- Dispensing needles with steel Luer lock hubs must fit a glue valve and come off many times a week. This part joins the two. Depths are from the valve outlet's lower face.
- Outlet: M6 thread 10 deep, with a 5 x 1.5 O-ring in a pocket 8.5 across round its mouth.
- Needle hub: female 6% taper to ISO 80369-7, its mouth at 12.5 when tight, with lugs 7.8 across.
- A separate nut pulls the hub up by its lugs. It has an M10 x 1 thread, 9 mm core, from its mouth at 5 down to 12.
- The glue is silicone at 5 bar, cleaned off with solvent and by scraping.
- It is fitted by hand.
- 500 a year.

Frequent needle changes and scraping would soon spoil a plastic or aluminium cone, so this is 303 stainless, which also turns well. Two threads, a collar and a taper on one axis make it a plain lathe part.

The collar is 12 across, covers the O-ring's 8.5 pocket, and is knurled for fingers. At 4 thick it leaves 1 mm to the nut's mouth, so the nut tightens on the needle and never on the collar.

Above is the M6 stud, 8 long. Below is the M10 x 1 thread, 6 mm long with its relief, of which 4.4 mm engage in the nut.

The Luer cone is 8.5 long, 4.0 at the tip and 4.51 at its root. It enters the hub by 6 mm, where it measures 4.36. The 2 mm glue bore leaves a wall of 1.0 at the tip and 1.3 in the M6 thread's relief.

CAD program (CadQuery, mm):

```python
"""Luer adapter. The collar's knurl isn't drawn: it is rolled on the 12 mm diameter."""

import math
import cadquery as cq

STUD_RELIEF = (1.4, 1.6)  # off the diameter, and wide
OUTLET_BORE = 2
LUER_D = 4
LUER_L = 8.5
ADAPTER_D, ADAPTER_GRIP, ADAPTER_STUD, ADAPTER_THREAD = 12, 4, 8, 6


def turned(*steps):
    """Revolves an outline of (diameter, z) about the z axis."""
    return cq.Workplane("XZ").polyline([(d / 2, z) for d, z in steps]).close().revolve(360, (0, 0), (0, 1))


def stud(d, shoulder, end):
    """The outline of a threaded stud, from its relief at the shoulder to its chamfered end."""
    way, (under, wide) = math.copysign(1, end - shoulder), STUD_RELIEF
    return [(d - under, shoulder), (d - under, shoulder + way * wide), (d, shoulder + way * wide), (d, end - way * 0.6), (d - 1.2, end)]


root = -ADAPTER_GRIP - ADAPTER_THREAD
tip = root - LUER_L
adapter = turned(
    (OUTLET_BORE, ADAPTER_STUD), *stud(6, 0, ADAPTER_STUD)[::-1], (ADAPTER_D, 0), (ADAPTER_D, -ADAPTER_GRIP), *stud(10, -ADAPTER_GRIP, root),
    (LUER_D + 0.06 * LUER_L, root), (LUER_D, tip), (OUTLET_BORE, tip)
)

result = adapter
```
